- Housing of a small air gripper. Datum: centre of base, X lengthwise, Z up.
- Two pistons, 8 mm bores along X at Y ±7.9, Z 5.9; stroke ±2; seals ±7.3 from piston middle
- Pinion between them, 11 mm across, underside Z 4.7, on a fixed 3 mm shaft
- Guide rail 7 wide on a floor at Z 11: M2.5 bolts 31.2 apart, 2.5 mm pins 23.6 apart; 17 mm wide fingers slide above
- Drive lugs 1.5 × 2.2 reach down to Z 8.1 at Y ±7, moving X ±2
- Caps from X ±13.9, clip wire 0.5 at X ±17.05; the +X caps have ports and 2.4 mm keys reaching 5.4, 45° up and outward
- Each port feeds its bore end and the other bore's far end; 0.7 MPa
- Host: M3 at base (16 apart), sides (22, Z 11), top (14 × 26); 2.5 H9 dowels 31.6 apart
- 4 mm round switches along both sides
- Within 40 × 36 mm; 5,000 a year

Channel and switch grooves run the full length, so I extrude the section in 6063-T6 and machine the rest. The 4.2 mm grooves get their narrower lips from the die. Hard anodising gives the bores a running surface.

The floor leaves 1.1 mm above the bores. Each lug passes through a window 8.2 × 3.6 mm, with about 1.2 mm to spare at the ends of travel. Window and pinion pocket break into the bore, so there it is recessed to 8.4 mm, with 30 degree cones that the seals can pass. The air holes that a seal passes get the same recess.

Air runs in 1.6 mm drillings. Two galleries at Z 2 pass under the pinion, drilled from both ends; at the blind end, risers and cross drillings lead each one to the other bore. Every mouth takes a pressed ball.

The mouths open to 8.5 mm, so gaskets and seals slide past clip groove and key notch without touching their edges.

CAD program (CadQuery, mm):

```python
"""Body."""

import math
import cadquery as cq

EDGE_BREAK, LEAD_IN = 0.15, 0.3
RAMP_ANGLE = 30  # of every cone that a seal passes
DRILL_POINT = 118
M2_5 = (2.5, 0.45, 2.05)
M3 = (3, 0.5, 2.5)
BODY_L, BODY_W, BODY_H, BODY_R = 36, 32, 14, 0.4
CHANNEL_W, FLOOR_Z, FLOOR_R = 19, 11, 0.5
SWITCH_D, SWITCH_LIP_R, SWITCH_Y, SWITCH_Z = 4.2, 0.25, 14.4, 3  # C-slot for 4 mm round cylinder switches
BORE_D, BORE_Y, BORE_Z = 8, 7.9, 5.9  # with the anodised coat on
RECESS_D, MID_RECESS_X, END_RECESS_XS = 8.4, 4.25, (12.25, 14.1)  # the seals pass window, pinion pocket and air holes without touching their edges
MOUTH_D, MOUTH_X = 8.5, 15.9  # wider than gasket and seals, which pass the clip groove and the key's notch freely
CLIP_X, CLIP_GROOVE_D, CLIP_GROOVE_W = 16.65, 8.85, 0.65
NOTCH_W, NOTCH_L, NOTCH_ANGLE = 2.6, 5.3, 45  # for a ported cap's key, up and outward from the bore
POCKET_D, POCKET_Z = 11.4, 4.7  # for the pinion
RELIEF_L, RELIEF_W, RELIEF_Y, RELIEF_DEPTH, RELIEF_R = 18.6, 2.4, 4.8, 0.6, 1.1
WINDOW_L, WINDOW_W, WINDOW_Y, WINDOW_Z, WINDOW_R = 8.2, 3.6, 7, 8.4, 1.1  # for the joint's lug
AIR_D = 1.6
PLUG_MOUTH = 2.1
PLUG_DEPTH = 0.9
CROSS_X, CROSS_Z = 13.3, 7.1
GALLERY_Y, GALLERY_Z, RISER_Y = 3.3, 2, 2.15
OPEN_END_X, OPEN_END_Z, OPEN_RISER_X = 11.4, 6.2, 10.8  # the opening drilling passes over the closing one
SHUT_MOUTH_Z, SHUT_END_Z = 8, 3.2
UNDERCUT_D, UNDERCUT_W, UNDERCUT_OFFSET = 7, 1.3, 2.25  # from a bore's port end into its gallery
MOUNT_DEPTH, MOUNT_DRILL_DEPTH, MOUNT_MOUTH = 4, 5, 3.3
TOP_PITCH_X, TOP_PITCH_Y = 14, 26
SIDE_PITCH, SIDE_Z = 22, 11
BASE_PITCH, BASE_THREAD_DEPTH, BASE_HOLE_D = 16, 6, 2.6  # M3 from below, or from above the two M2.5 bolts with 3.8 heads that are packed with the gripper
LOCATE_D, LOCATE_DEPTH, LOCATE_X, LOCATE_SLOT_L = 2.5, 2.5, 15.8, 3  # 2.5 H9, for ISO 2338 pins
LOCATE_PILOT_D = 2.15  # under the reamer, and clear of the closing drilling
H9_FIT = 0.01  # the user's locating holes and slot are cut so much over their pins, in the middle of H9
BOLT_PITCH = 31.2
BOLT_THREAD_DEPTH, BOLT_DRILL_DEPTH = 4.9, 5.7
PIN_D = 2.5
PIN_PITCH = 23.6
PIN_DEPTH = 2.6
PRESS = 0.02
REAM_STOCK = 0.2
FLAT_RUN_OUT = 0.5  # under a reamer, where the pilot hole has a flat floor
SHAFT_D = 3
SHAFT_DEPTH = 3.6
SIDES = (1, -1)


def ramp(d):
    """The length of the cone from the cylinder's bore to diameter d."""
    return (d - BORE_D) / 2 / math.tan(math.radians(RAMP_ANGLE))


def drilling(mouth, end):
    """The plane at a drilling's mouth, and its depth."""
    outward = cq.Vector(mouth) - cq.Vector(end)
    return cq.Plane(origin=mouth, normal=outward), outward.Length


CROSS_DRILLINGS = [
    drilling((-CROSS_X, -BODY_W / 2, CROSS_Z), (-OPEN_END_X, RISER_Y, OPEN_END_Z)),  # through the near bore to the far riser: opens
    drilling((-CROSS_X, BODY_W / 2, SHUT_MOUTH_Z), (-CROSS_X, -RISER_Y, SHUT_END_Z)),  # through the far bore to the near riser: closes
]
RISERS = [drilling((x, y, 0), (x, y, z)) for x, y, z in ((-OPEN_RISER_X, RISER_Y, OPEN_END_Z), (-CROSS_X, -RISER_Y, SHUT_END_Z))]  # each cuts the side of its gallery
GALLERIES = [drilling((end * BODY_L / 2, side * GALLERY_Y, GALLERY_Z), (0, side * GALLERY_Y, GALLERY_Z)) for end in SIDES for side in SIDES]  # drilled from both ends
DRILLINGS = CROSS_DRILLINGS + RISERS + GALLERIES
UNDERCUTS = [cq.Vector(CROSS_X, side * BORE_Y, BORE_Z) + cq.Vector(0, side * (GALLERY_Y - BORE_Y), GALLERY_Z - BORE_Z).normalized() * UNDERCUT_OFFSET for side in SIDES]


def point_length(d):
    return d / 2 / math.tan(math.radians(DRILL_POINT / 2))


def stepped_hole(*steps, mouth=None, flat=False):
    """A hole down from the work plane in steps of (diameter, depth), with a 90 degree mouth and a drill point."""
    first_d, (last_d, last_depth) = steps[0][0], steps[-1]
    outline = [(0, 0), (mouth / 2, 0), (first_d / 2, (mouth - first_d) / 2)] if mouth else [(0, 0), (first_d / 2, 0)]
    for (d, depth), (next_d, _) in zip(steps, steps[1:]):
        outline += [(d / 2, depth), (next_d / 2, depth)]
    outline += [(last_d / 2, last_depth), (0, last_depth + (0 if flat else point_length(last_d)))]
    return cq.Workplane("XZ").polyline([(r, -depth) for r, depth in outline]).close().revolve(360, (0, 0, 0), (0, 1, 0)).val()


def tapped_hole(thread, depth, drill_depth, mouth=None):
    return stepped_hole((thread[0], depth), (thread[2], drill_depth), mouth=mouth)


def reamed_hole(d, fit, depth):
    """A hole for a pin of diameter d, reamed to d + fit; the pin stops on the step to the drilled part."""
    return stepped_hole((d + fit, depth), (d - REAM_STOCK, depth + FLAT_RUN_OUT), mouth=d + 2 * EDGE_BREAK, flat=True)


def holes(places, hole):
    """The hole at each point of a workplane."""
    return places.eachpoint(lambda loc: hole.moved(loc), True)


end, (inner, outer) = BODY_L / 2, END_RECESS_XS
bore_r, recess_r, mouth_r, groove_r = BORE_D / 2, RECESS_D / 2, MOUTH_D / 2, CLIP_GROOVE_D / 2

body = (
    cq.Workplane()
    .box(BODY_L, BODY_W, BODY_H, centered=(True, True, False))
    .cut(cq.Workplane(origin=(0, 0, FLOOR_Z)).box(BODY_L, CHANNEL_W, BODY_H, centered=(True, True, False)))
)
body = body.edges("|X").filter(lambda e: abs(e.Center().z - FLOOR_Z) > 1e-4).fillet(BODY_R)
body = body.edges("|X").filter(lambda e: abs(e.Center().z - FLOOR_Z) < 1e-4).fillet(FLOOR_R)
body = body.cut(
    cq.Workplane("YZ").pushPoints([(side * SWITCH_Y, SWITCH_Z) for side in SIDES]).circle(SWITCH_D / 2).extrude(end, both=True)
)
body = (
    body.edges("|X")
    .filter(lambda e: abs(abs(e.Center().y) - BODY_W / 2) < 1e-4 and abs(e.Center().z - SWITCH_Z) < SWITCH_D / 2)
    .fillet(SWITCH_LIP_R)
)

# Cylinders, from each mouth inward: clip groove, lead-in, gasket seat, end recess, running bore, middle recess
cylinder = (
    cq.Workplane()
    .polyline([
        (0, 0), (end, 0), (end, mouth_r + LEAD_IN), (end - LEAD_IN, mouth_r),
        (CLIP_X + CLIP_GROOVE_W, mouth_r), (CLIP_X + CLIP_GROOVE_W, groove_r), (CLIP_X, groove_r), (CLIP_X, mouth_r),
        (MOUTH_X + ramp(MOUTH_D), mouth_r), (MOUTH_X, bore_r),
        (outer + ramp(RECESS_D), bore_r), (outer, recess_r), (inner, recess_r), (inner - ramp(RECESS_D), bore_r),
        (MID_RECESS_X + ramp(RECESS_D), bore_r), (MID_RECESS_X, recess_r), (0, recess_r),
    ])
    .close()
    .revolve(360, (0, 0, 0), (1, 0, 0))
    .mirror("YZ", union=True)
)
for side in SIDES:
    body = body.cut(cylinder.translate((0, side * BORE_Y, BORE_Z)))

notch_angle = math.radians(NOTCH_ANGLE)
for side in SIDES:
    notch_plane = cq.Plane(
        origin=(CLIP_X, side * BORE_Y, BORE_Z),
        xDir=(0, side * math.sin(notch_angle), math.cos(notch_angle)),
        normal=(1, 0, 0),
    )
    body = body.cut(
        cq.Workplane(notch_plane).center(NOTCH_L / 2, 0).slot2D(NOTCH_L + NOTCH_W, NOTCH_W).extrude(end - CLIP_X)
    )

# Channel floor: pinion pocket, reliefs and windows
floor = cq.Workplane(origin=(0, 0, FLOOR_Z))
body = body.cut(holes(floor, stepped_hole((POCKET_D, FLOOR_Z - POCKET_Z), mouth=POCKET_D + 2 * LEAD_IN, flat=True)))
for side in SIDES:
    relief = (
        cq.Workplane(origin=(0, side * RELIEF_Y, FLOOR_Z))
        .rect(RELIEF_L, RELIEF_W)
        .extrude(-RELIEF_DEPTH)
        .edges("|Z")
        .fillet(RELIEF_R)
    )
    window = (
        cq.Workplane(origin=(0, side * WINDOW_Y, FLOOR_Z))
        .rect(WINDOW_L, WINDOW_W)
        .extrude(WINDOW_Z - FLOOR_Z)
        .edges("|Z")
        .fillet(WINDOW_R)
    )
    body = body.cut(relief).cut(window)
body = body.cut(holes(cq.Workplane(origin=(0, 0, POCKET_Z)), reamed_hole(SHAFT_D, -PRESS, SHAFT_DEPTH)))
body = body.cut(holes(
    floor.pushPoints([(side * BOLT_PITCH / 2, 0) for side in SIDES]),
    tapped_hole(M2_5, BOLT_THREAD_DEPTH, BOLT_DRILL_DEPTH, M2_5[0] + 2 * EDGE_BREAK),
))
body = body.cut(holes(
    floor.pushPoints([(side * PIN_PITCH / 2, 0) for side in SIDES]),
    reamed_hole(PIN_D, -PRESS, PIN_DEPTH),
))

# Mounting threads in shoulders, sides and base
mount_hole = tapped_hole(M3, MOUNT_DEPTH, MOUNT_DRILL_DEPTH, MOUNT_MOUTH)
body = body.cut(holes(cq.Workplane(origin=(0, 0, BODY_H)).rarray(TOP_PITCH_X, TOP_PITCH_Y, 2, 2), mount_hole))
for side in SIDES:
    side_plane = cq.Plane(origin=(0, side * BODY_W / 2, SIDE_Z), xDir=(1, 0, 0), normal=(0, side, 0))
    body = body.cut(holes(cq.Workplane(side_plane).pushPoints([(-SIDE_PITCH / 2, 0), (SIDE_PITCH / 2, 0)]), mount_hole))
base = cq.Workplane(cq.Plane(origin=(0, 0, 0), xDir=(1, 0, 0), normal=(0, 0, -1)))
body = body.cut(holes(
    base.pushPoints([(side * BASE_PITCH / 2, 0) for side in SIDES]),
    stepped_hole((M3[0], BASE_THREAD_DEPTH), (BASE_HOLE_D, FLOOR_Z), mouth=MOUNT_MOUTH),
))
body = body.cut(holes(
    base.pushPoints([(-LOCATE_X, 0)]),
    stepped_hole((LOCATE_D + H9_FIT, LOCATE_DEPTH), (LOCATE_PILOT_D, LOCATE_DEPTH + FLAT_RUN_OUT), mouth=LOCATE_D + 2 * EDGE_BREAK, flat=True),
))
body = body.cut(cq.Workplane(origin=(LOCATE_X, 0, 0)).slot2D(LOCATE_SLOT_L, LOCATE_D + H9_FIT).extrude(LOCATE_DEPTH))

# Air: the drillings, each with a cone for its plug, and the undercuts
for mouth, depth in DRILLINGS:
    body = body.cut(holes(
        cq.Workplane(mouth).workplane(offset=PLUG_DEPTH),
        stepped_hole((AIR_D, depth + PLUG_DEPTH), mouth=PLUG_MOUTH + 2 * PLUG_DEPTH),
    ))
for centre in UNDERCUTS:
    body = body.cut(cq.Workplane("YZ", origin=centre.toTuple()).circle(UNDERCUT_D / 2).extrude(UNDERCUT_W / 2, both=True))

result = body
```
